The middle shaft of a three-stage drum motor gearbox takes torque from one wheel and hands it to the next. z starts at the gearbox joint.

- Needle bearings, bore 12 mm, run directly on the shaft at z -12.5 to -0.5 and 42.5 to 54.5.
- Thrust washers, 12.1 mm bore and 1 mm thick, lie at z 0 to 1 and 41 to 42. Leave about 0.5 mm of end play.
- Driving wheel: bore 12 mm, 12 mm wide, with a keyway for a 4 x 4 x 10 key. It sits next to the first washer.
- Driven wheel: 50 teeth, module 1, 20 degrees, profile shift 0.5, at 33.4 mm centres, z 18.5 to 40.5. Reduction 3.33 to 1.
- Torque 9 N m in both directions, 36 N m in a jam; thrust 126 N.
- Splash oil, at times above 100 °C.
- Quantity: 1,000 a year.

Fifty teeth at 3.33 to 1 leave 15 here. So few would be undercut, so the pinion has a shift of 0.5, which also suits the 33.4 mm centres. At the 7.5 mm pitch radius 9 N m makes 1,200 N on the teeth.

Shaft and pinion are one piece, because a separate pinion with a 13.5 mm root would have almost no wall over a 12 mm shaft. That root also stands above the journals, so the hob runs out freely at both ends. The teeth go from z 13.5 to 41, and their end is the shoulder for the driving wheel.

The wheel's seat is 12.02 mm, a light press. Its key carries 1,500 N on 6 × 1.5 mm, about 170 MPa. In a jam that rises to about 670 MPa unless the press helps, which needs testing.

Needles roll on the bare journals, so these must be hard. I case-harden 16MnCr5 and then grind journals and seat. The flanks aren't ground; a crown of 0.005 mm keeps the load off the tooth ends.

CAD program (build123d, mm):

```python
"""Intermediate pinion."""

from math import acos, atan2, cos, degrees, pi, radians, sin, tan
from build123d import *

LIGHT_PRESS = 0.02
EDGE, CENTRE_DEPTH = 0.5, 3  # chamfer of turned edges, depth of centre holes
FIRST_KEY = (4, 4, 10, 2.5, 1.8)
MIDDLE_TEETH = (1, 15, 0.5, 0)
PRESSURE_ANGLE, ADDENDUM, BACKLASH = 20, 0.9, 0.06  # short tips keep a land over 0.4 modules; each gear's share of backlash
FIRST_W = 12
SMALL_NEEDLE = (12, 18, 12)
JOURNAL_D = SMALL_NEEDLE[0]
JOURNAL_L = 14
THRUST_T, END_PLAY = 1, 0.5
CHAMBER = 42


def polar(r, angle):
    return r * cos(radians(angle)), r * sin(radians(angle))


def pitch_r(teeth):
    return teeth[0] * teeth[1] / 2 / cos(radians(teeth[3]))


def tip_d(teeth):
    return round(2 * (pitch_r(teeth) + teeth[0] * (ADDENDUM + teeth[2])), 1)


FIRST_FACE = THRUST_T + END_PLAY
FIRST_SHOULDER = FIRST_FACE + FIRST_W


def outline(z, *steps, inside=False):
    """A turned outline as (radius, z) points: steps of (diameter, end[, chamfer]) from z on, with each standing edge chamfered."""
    out, beyond = (-1, 1000) if inside else (1, 0)
    sizes, points = [beyond, *(step[0] for step in steps), beyond], []
    for before, after, (d, end, *edge) in zip(sizes, sizes[2:], steps):
        edge, = edge or [EDGE]
        first, last = (min(edge, max(out * (d - other) / 2, 0)) for other in (before, after))
        points += [(d / 2 - out * first, z), (d / 2, z + edge * (first > 0)), (d / 2, end - edge * (last > 0)), (d / 2 - out * last, end)]
        z = end
    return list(dict.fromkeys((round(r, 4), round(z, 4)) for r, z in points))


MIDDLE_PINION_OUT = outline(FIRST_FACE - JOURNAL_L, (JOURNAL_D, FIRST_FACE), (JOURNAL_D + LIGHT_PRESS, FIRST_SHOULDER), (tip_d(MIDDLE_TEETH), CHAMBER - THRUST_T, 0.3),
                            (JOURNAL_D, CHAMBER - THRUST_T + JOURNAL_L))
UP = (Align.CENTER, Align.CENTER, Align.MIN)


def turned(outside, inside=None, mode=Mode.ADD):
    """Revolves the section between two outlines, or between one and the axis."""
    with BuildSketch(Plane.XZ) as section:
        Polygon(*outside, *reversed(inside or [(0, outside[0][1]), (0, outside[-1][1])]), align=None)
    revolve(section.sketch, Axis.Z, mode=mode)


def twisted(face, z, length, angle):
    """A face drawn along z and turned as it goes; it stands unturned half way."""
    return Solid.extrude_linear_with_rotation(Pos(0, 0, z) * Rot(0, 0, -angle / 2) * face, (0, 0, z), (0, 0, length), angle)


def centre_holes(outside):
    for z, turn in (outside[0][1], 0), (outside[-1][1], 180):
        with Locations(Pos(0, 0, z) * Rot(turn, 0, 0)):
            Cone(CENTRE_DEPTH * tan(pi / 6), 0, CENTRE_DEPTH, align=UP, mode=Mode.SUBTRACT)


def key_seat(key, d, middle):
    width, height, length, depth, _ = key
    with BuildSketch(Plane.YZ.offset(d / 2 - depth)) as seat:
        with Locations((0, middle)):
            SlotOverall(length, width, rotation=90)
    extrude(seat.sketch, height, mode=Mode.SUBTRACT)


def flank(teeth, internal=False):
    """Radius and half angle along an involute tooth, from its root outward; for an internal gear, along a gap."""
    module, count, shift, helix = teeth
    slope, r = tan(radians(PRESSURE_ANGLE)), pitch_r(teeth)
    alpha = atan2(slope, cos(radians(helix)))
    base, root, top = r * cos(alpha), r + (shift - 1.25) * module, r + (shift + (1.25 if internal else 1)) * module
    thickness = 2 * r / count * (pi / 2 + 2 * shift * slope) + (BACKLASH if internal else -BACKLASH)
    start = max(base, root + 0.2 * module)
    radii = [start + (top - start) * (i / 5) ** 1.5 for i in range(6)]
    points = [(x, degrees(thickness / 2 / r + tan(alpha) - alpha - tan(acos(base / x)) + acos(base / x))) for x in radii]
    return [(root, points[0][1] + degrees(0.6 * (start - root) / root)), *points]


def cut_teeth(teeth, z, width, internal=False):
    """Cuts teeth into a blank. Half way along, a tooth, or an internal gear's gap, lies on +x."""
    side, step, helix = flank(teeth, internal), 360 / teeth[1], radians(teeth[3])
    with BuildSketch() as gaps:
        if not internal:
            Circle(tip_d(teeth))
        with BuildLine():
            for i in range(teeth[1]):
                rise, fall = ([polar(r, i * step + way * a) for r, a in side] for way in (-1, 1))
                Spline(rise[1:])
                Line(rise[-1], fall[-1])
                Spline(fall[:0:-1])
                Polyline(fall[1], fall[0], *[polar(r, (i + 1) * step - a) for r, a in side[:2]])
        make_face(mode=Mode.ADD if internal else Mode.SUBTRACT)
    if helix:
        run = width + 2 * EDGE
        add(twisted(gaps.face(), z - EDGE, run, degrees(run * tan(helix) / pitch_r(teeth))), mode=Mode.SUBTRACT)
    else:
        extrude(Pos(0, 0, z) * gaps.sketch, width, dir=(0, 0, 1), mode=Mode.SUBTRACT)


with BuildPart() as pinion:
    turned(MIDDLE_PINION_OUT)
    centre_holes(MIDDLE_PINION_OUT)
    key_seat(FIRST_KEY, JOURNAL_D, FIRST_FACE + FIRST_W / 2)
    cut_teeth(MIDDLE_TEETH, FIRST_SHOULDER, CHAMBER - THRUST_T - FIRST_SHOULDER)

result = pinion.part
```
